The hub joins a mecanum wheel to its gearmotor and runs in the wheel bearing. All distances are from the gearmotor's mounting face, outward.

- Shaft: 6 mm, 35 long; flat 2.5 mm from centre, from 5 to 35.
- Gearhead: an 18 mm recess, floor at 0.5.
- Bearing: 15 × 24 × 7, from 3 to 10, inner ring up to 18.6 across. It must hold the wheel on both ways. Its housing, 20 mm bore, ends at 11.
- Wheel side plate: 18 mm bore, from 20.5 to 22.5.
- Three M5 bolts on a 47.5 mm circle, their ends at 14.7. Their 7 mm sleeves start at 25.5.
- Plastic drum: 18 mm bore from 25.5, and a 56 mm recess before it.

Peak torque is 1.2 N m at up to 120 rpm. The wheel adds 66 N at 45.5 and 24 N of side thrust at 50 mm radius. Indoors; 2,000 a year.

Nearly every surface is round about one axis, so the hub is turned from 6061-T6, with journal, pilot and bore cut in one chucking.

The journal is 15.01 mm, a press fit for the turning inner ring. A 17 mm shoulder stops the ring on one side, and a snap ring in a 14.4 mm groove stops it on the other. Between them they take the thrust both ways.

A 17.8 mm pilot centres the side plate, and a spigot of the same size centres the drum. The flange is 55 mm across and fills the 3 mm between plate and sleeves, so the bolts clamp it. Closed bolt holes would leave a 1.1 mm rim; open notches 5.3 mm wide avoid that.

An M4 set screw bears on the shaft's flat. It enters the shank between bearing housing and wheel, and between two bolts, where a key can reach it.

The part in FreeCAD (millimetres):

```python
"""Hub. Snap ring groove, journal for the 3802 bearing, shank, pilot for the side plate, flange, and spigot for the drum; bore 6 H7.
z points outward, and z = 0 lies 0.8 from the gearmotor's mounting face."""

import FreeCAD as App
import Part
from FreeCAD import Vector

OVERALL_W = 343.4
DECK_W = 200
BEARING_ID = 15
BEARING_W = 7
JOURNAL_D = BEARING_ID + 0.01  # m5: the inner ring turns under the load and is pressed on
GROOVE_D = 14.4
GROOVE_W = 1.3
GROOVE_LAND = 0.9
EDGE = 0.4  # lead-ins and broken edges
WHEEL_W, PLATE_T = 50, 2
BOLT_HEAD = 5
SPOT_FACE_DEPTH = 0.8
BOLT_GRIP = WHEEL_W - 2 * SPOT_FACE_DEPTH
WHEEL_X = OVERALL_W / 2 - BOLT_HEAD - BOLT_GRIP / 2
BOLT_CIRCLE = 47.5
BOLT_HOLE = 5.3
BOLTS = 3
SMALL_EDGE = 0.3
HUB_D = 17
HUB_PILOT_D, HUB_FLANGE_D, HUB_FLANGE_T, HUB_SPIGOT_L = 17.8, 55, 3, 4  # inside the wheel
BEARING_Z = GROOVE_LAND + GROOVE_W  # on the hub; the bearing begins here, 3 from the gearmotor's mounting face
HUB_X = DECK_W / 2 - BEARING_Z  # where the hub begins, from the robot's middle; the mounting face is at 97
HUB_PILOT_Z = WHEEL_X - WHEEL_W / 2 - HUB_X
HUB_FLANGE_Z = HUB_PILOT_Z + PLATE_T
HUB_L = HUB_FLANGE_Z + HUB_FLANGE_T + HUB_SPIGOT_L
SET_SCREW_D = 4
SET_SCREW_Z = BEARING_Z + 12
SET_SCREW_ANGLE = -30
SHAFT_D = 6

Z_AXIS = Vector(0, 0, 1)


def half_section(*points):
    """A face in the XZ plane through (radius, z) points, to be revolved about Z."""
    corners = [Vector(r, 0, z) for r, z in points]
    return Part.Face(Part.makePolygon(corners + corners[:1]))


HUB_FRONT = [(JOURNAL_D / 2 - SMALL_EDGE, 0), (JOURNAL_D / 2, SMALL_EDGE), (JOURNAL_D / 2, BEARING_Z + BEARING_W), (HUB_D / 2, BEARING_Z + BEARING_W), (HUB_D / 2, HUB_PILOT_Z - EDGE),
             (HUB_PILOT_D / 2, HUB_PILOT_Z), (HUB_PILOT_D / 2, HUB_FLANGE_Z), (HUB_FLANGE_D / 2 - EDGE, HUB_FLANGE_Z), (HUB_FLANGE_D / 2, HUB_FLANGE_Z + EDGE)]
HUB_BACK = [(HUB_FLANGE_D / 2, HUB_L - HUB_SPIGOT_L - EDGE), (HUB_FLANGE_D / 2 - EDGE, HUB_L - HUB_SPIGOT_L), (HUB_PILOT_D / 2, HUB_L - HUB_SPIGOT_L),
            (HUB_PILOT_D / 2, HUB_L - EDGE), (HUB_PILOT_D / 2 - EDGE, HUB_L)]

hub = half_section(*HUB_FRONT, *HUB_BACK, (SHAFT_D / 2, HUB_L), (SHAFT_D / 2, EDGE), (SHAFT_D / 2 + EDGE, 0)).revolve(Vector(), Z_AXIS, 360)
groove = half_section((GROOVE_D / 2, GROOVE_LAND), (HUB_D / 2, GROOVE_LAND), (HUB_D / 2, BEARING_Z), (GROOVE_D / 2, BEARING_Z)).revolve(Vector(), Z_AXIS, 360)
hub = hub.cut(groove)

# notches that the wheel bolts drive in
inner, outer, half_w = BOLT_CIRCLE / 2, HUB_FLANGE_D / 2 + BOLT_HOLE, BOLT_HOLE / 2
start = Vector(inner, half_w, HUB_FLANGE_Z)
end = Vector(inner, -half_w, HUB_FLANGE_Z)
arc = Part.Arc(start, Vector(inner - half_w, 0, HUB_FLANGE_Z), end).toShape()
sides = Part.makePolygon([end, Vector(outer, -half_w, HUB_FLANGE_Z), Vector(outer, half_w, HUB_FLANGE_Z), start])
notch = Part.Face(Part.Wire([arc] + sides.Edges)).extrude(Vector(0, 0, HUB_FLANGE_T))
for i in range(BOLTS):
    hub = hub.cut(notch.rotated(Vector(), Z_AXIS, i * 360 / BOLTS))

set_screw_dir = App.Rotation(Z_AXIS, SET_SCREW_ANGLE).multVec(Vector(1, 0, 0))
hub = hub.cut(Part.makeCylinder(SET_SCREW_D / 2, HUB_D, Vector(0, 0, SET_SCREW_Z), set_screw_dir))  # tapped M4

result = hub
Part.show(result)
```
